The cruise motor of a mapping drone stands on a plate that closes the rear end of the fuselage. All positions are from the motor's axis.

- Fuselage end: an oval 100 mm wide, reaching 40 mm above and 41 mm below the axis. It is fuller than an ellipse: a superellipse of exponent 3, widest 1 mm below the axis. It has four M4 inserts on a pattern 66 mm wide and 42 mm high.
- Motor base: 42 mm across, with four M4 threads 6 mm deep on a 30 mm circle, at 45° to the horizontal. Keep its centre free.
- Three 3 mm motor leads pass through the plate 34 mm to the right, at the axis's height, and must not chafe.
- Cooling air from the fuselage leaves through the plate.
- Load: about 60 N of thrust and 1.5 N m of torque at most, and a motor and propeller of 0.4 kg.
- Outdoors, -10 to 45 °C. Yearly need: 20.

Everything here lies in one plane, so a flat plate cut by laser does the job. I use 6061-T6, 3 mm thick and anodised. The torque is small at the fuselage screws: 1.5 N m over four screws at 39 mm is about 10 N each. At 3 mm, an M4 × 8 screw from inside enters 5 mm of the motor's 6 mm thread.

The outline is 96 × 77 mm with 28 mm corners, which stays inside the oval end. A 12 mm hole frees the motor's centre.

Two upright slots, 24 × 14 mm, stand 33 mm either side of the axis. They begin 5 mm outside the motor's base, so the leads pass straight through the right one, with room for rubber edging. The left slot and two more of 34 × 8 mm, above and below, let the air out.

The part in OpenSCAD (millimetres):

```openscad
// Firewall.

$fn = 96;

PUSHER_MOTOR_TURN = 45;
MOTOR_CIRCLE = 30;
MOUNT_EYE = 12;
FIREWALL = [96, 77, 28, 3];  // width, height, corner, thickness
FIREWALL_SCREWS = [66, 42];
FIREWALL_SLOTS = [[33, 0, 24, 14, 90], [-33, 0, 24, 14, 90], [0, 29, 34, 8, 0], [0, -29, 34, 8, 0]];  // x, y, length, width, turn
CLEAR = 4.5;  // clearance hole for M4

function corners(across, along) =
    [for (j = [-1, 1], i = [-1, 1]) [i * across / 2, j * along / 2]];

function cross_places(circle) =
    [[circle / 2, 0], [-circle / 2, 0], [0, circle / 2], [0, -circle / 2]];

module holes(places, d) {
    for (p = places)
        translate(p) circle(d = d);
}

module rounded_rectangle(width, height, corner) {
    offset(r = corner)
        square([width - 2 * corner, height - 2 * corner], center = true);
}

module slot(length, width) {
    hull()
        for (i = [-1, 1])
            translate([i * (length - width) / 2, 0]) circle(d = width);
}

linear_extrude(height = FIREWALL[3])
    difference() {
        rounded_rectangle(FIREWALL[0], FIREWALL[1], FIREWALL[2]);
        for (s = FIREWALL_SLOTS)  // for the leads and the cooling air
            translate([s[0], s[1]]) rotate(s[4]) slot(s[2], s[3]);
        holes(corners(FIREWALL_SCREWS[0], FIREWALL_SCREWS[1]), CLEAR);
        rotate(PUSHER_MOTOR_TURN) holes(cross_places(MOTOR_CIRCLE), CLEAR);
        circle(d = MOUNT_EYE);
    }
```
